Two round columns, 40 mm in diameter and black anodised, carry the foot of the rover's drill. They slide 400 mm up and down through an opening in the deck at 10 mm/s. Each needs a guide at deck level.

Take the column's axis as datum, with y to the rear. The opening's rear edge is at y = 26, so the guide has to reach out over it. Behind that edge the deck is 5 mm thick, with two M5 threads at x = ±16, y = 38. The opening's side wall is 34 mm from the axis. A parallel guide rod stands 56 mm in front; the drill's carriage passes on it with ends of 23 mm radius, and comes within 27 mm of the column's axis toward the middle.

The drill's torque presses the column sideways with 72 N, or 106 N at its peak. Soil and dust fall on the guide, and grease would turn them into grinding paste. Make four a year.

No grease, grit and slow travel call for a plastic that runs dry. I choose acetal: it slides well on anodised aluminium and, unlike nylon, hardly swells in damp air.

The bore is 40.4 mm, which leaves 0.2 mm all round, so that small errors in the column's position do not jam it. Its upper mouth has a 0.5 mm chamfer. At 15 mm thickness, the peak load gives 106 / (40 × 15) = 0.18 MPa, very little for acetal.

Round the column the outside radius is 25 mm, which leaves a 4.8 mm wall and 9 mm to the opening's side. From there a tongue 50 mm wide runs back to y = 48. It lies on the deck for 22 mm and takes both screws in 5.5 mm holes.

I mill the guide from plate in two set-ups. The shape is flat and simple, and at four a year a mould makes no sense.

CAD program (CadQuery, mm):

```python
"""Column guide. It reaches from the deck over the bay's rear edge."""

import cadquery as cq

CLEAR = {3: 3.4, 4: 4.5, 5: 5.5, 6: 6.6, 8: 9, 10: 11}  # ISO 273 medium
LEAD_IN = 0.5
GUIDE_BORE, GUIDE_R, GUIDE_T, GUIDE_TAIL, GUIDE_SCREWS = 40.4, 25, 15, 48, [(-16, 38), (16, 38)]

guide = (
    cq.Workplane("XY")
    .moveTo(-GUIDE_R, 0)
    .threePointArc((0, -GUIDE_R), (GUIDE_R, 0))
    .lineTo(GUIDE_R, GUIDE_TAIL)
    .lineTo(-GUIDE_R, GUIDE_TAIL)
    .close()
    .extrude(GUIDE_T)
    .edges("|Z and >Y")
    .fillet(5)
)
guide = (
    guide.faces(">Z")
    .workplane(origin=(0, 0, 0))
    .cskHole(GUIDE_BORE, GUIDE_BORE + 2 * LEAD_IN, 90)
)
guide = (
    guide.faces(">Z")
    .workplane(origin=(0, 0, 0))
    .pushPoints(GUIDE_SCREWS)
    .hole(CLEAR[5])
)

result = guide
```
